A folding leg made of 32 × 2 mm stainless 304 tube swings on a 10 mm pin at its root. The pin runs in a bronze bush, 12 mm outside and 35.8 long, which sits across the tube. The thin tube wall can't hold that bush by itself, so something must carry it.

What the carrier has to do:
- hold the bush with a press fit, square to the tube, on the tube's centre line;
- pass 4.1 kN from the bush into both tube walls;
- stay inside the 36 mm slot in which the leg swings, and leave the rubbing to the bush's ends;
- bear wet sewers and washing.

The tube may be cross drilled to suit, up to 18 mm. 240 are needed a year.

A plain sleeve welded through the tube does this. It is turned from the same stainless 304 as the tube, so the two weld together without trouble.

The outside is 15.9 mm for a 16 mm cross hole, which leaves about 2 mm of wall round the bush. The load then bears on two tube walls, each 2 mm thick: 4,100 / (2 × 2 × 15.9) = 64 MPa, even before the weld helps.

At 35 mm long it stands 1.5 mm proud of the tube on each side, enough for a weld bead all round. It is also 0.8 mm shorter than the bush, so only bronze touches the slot's cheeks. Welding pulls the bore out of shape, so it is turned undersize and reamed to 12 once it is in the leg.

CAD program (CadQuery, mm):

```python
"""Root boss."""

import cadquery as cq

WELD_GAP = 0.1
BOSS_LONG = 35
ROOT_BUSH = 12
ROOT_BOSS = 16

bore = ROOT_BUSH
hole = ROOT_BOSS

result = (
    cq.Workplane("XY")
    .workplane(offset=-BOSS_LONG / 2)
    .circle((hole - WELD_GAP) / 2)
    .circle(bore / 2)
    .extrude(BOSS_LONG)
    .faces("|Z")
    .edges()
    .chamfer(0.3)
)
```
